A folding drone arm needs a click at each end of its swing, and something that holds it open against 16 mN m from the rotor drive. A sprung slider in the arm does this against the fixed hinge post.

Distances in mm along the arm from the hinge axis:
- Post: radius 4.475, with V notches whose flanks rise at 35° from a bottom at radius 3.4. When the arm is on its stop, the notch lies 5° farther on.
- Channel in the arm: 4.2 wide from 5.3 to 8.4, then 5.8 wide to an end wall at 22.55; 5.3 high.
- Spring: 4.2 outside, 0.7 wire, between 12 and 22.5; 17 N in the notch, about 20 N on the plain post.
- The slider must leave the notch fully, yet not over-compress the spring. It rubs on ABS at every fold.
- 120,000 a year.

It slides under 20 N on ABS without grease, so I choose acetal, and 120,000 a year makes it a moulding. The nose is 4 mm wide in its 4.2 mm channel and has the notch's own 35° flanks, with a 0.8 mm radius at the tip. With the arm on its stop, the nose bears on the notch's edge, at 4.475 mm radius and 11.5° off the arm's centre line. There 17 N gives 17 x 4.475 x (0.7 x cos 11.5° + sin 11.5°) = 67 N mm before friction, four times the 16 that the drive puts in; a friction coefficient of 0.2 on the flank makes it about 93.

The nose's flanks are drawn 0.3 mm farther out than the notch's, so with the notch 5° past the stop the nose bears on one side only and presses the arm home.

Behind the nose the body widens to 5.6 mm, and this shoulder keeps it in the channel. A 2.5 mm spigot guides the spring from inside and ends at 21.5 mm, so it meets the end wall after about 1 mm; leaving the notch takes 0.6 mm. Two holes core the body against sink marks.

The part in CadQuery (millimetres):

```python
"""Detent plunger."""

import math
import cadquery as cq

LEAD_IN = 0.3
NOTCH_X, NOTCH_FLANK = 3.4, 35  # the detent holds about 0.1 N m
PLUNGER_RIDE = 0.3
PLUNGER_NOSE, PLUNGER_WIDTH, PLUNGER_HEIGHT, PLUNGER_SHOULDER, PLUNGER_END, SPIGOT_D = 4, 5.6, 4.9, 8.8, 12, 2.5
PLUNGER_TRAVEL = (-0.35, 1)
SPRING_FITTED = 10.5


def slope(degrees):
    return math.tan(math.radians(degrees))


def make_plunger():
    """The detent's plunger."""
    nose, tail = PLUNGER_NOSE / 2, PLUNGER_WIDTH / 2
    tip = NOTCH_X + PLUNGER_RIDE
    half = [(tip + nose * slope(NOTCH_FLANK), -nose), (PLUNGER_SHOULDER, -nose), (PLUNGER_SHOULDER, -tail), (PLUNGER_END, -tail)]
    plan = [(tip, 0), *half, *((x, -y) for x, y in half[::-1])]
    body = (
        cq.Workplane("XY")
        .workplane(offset=-PLUNGER_HEIGHT / 2)
        .polyline(plan)
        .close()
        .extrude(PLUNGER_HEIGHT)
        .edges("|Z")
        .edges("<X")
        .fillet(0.8)
        .faces("<Z or >Z")
        .edges()
        .chamfer(0.4)
    )
    spigot = (
        cq.Workplane("YZ")
        .workplane(offset=PLUNGER_END - 1)
        .circle(SPIGOT_D / 2)
        .extrude(1 + SPRING_FITTED - PLUNGER_TRAVEL[1])
        .faces(">X")
        .edges()
        .chamfer(LEAD_IN)
    )
    return (
        body.union(spigot)
        .faces(">Z")
        .workplane(origin=(0, 0, 0))
        .pushPoints([(PLUNGER_SHOULDER - 2.1, 0), (PLUNGER_SHOULDER + 1, 0)])  # cored against sinks
        .hole(1.6)
    )


result = make_plunger()
```
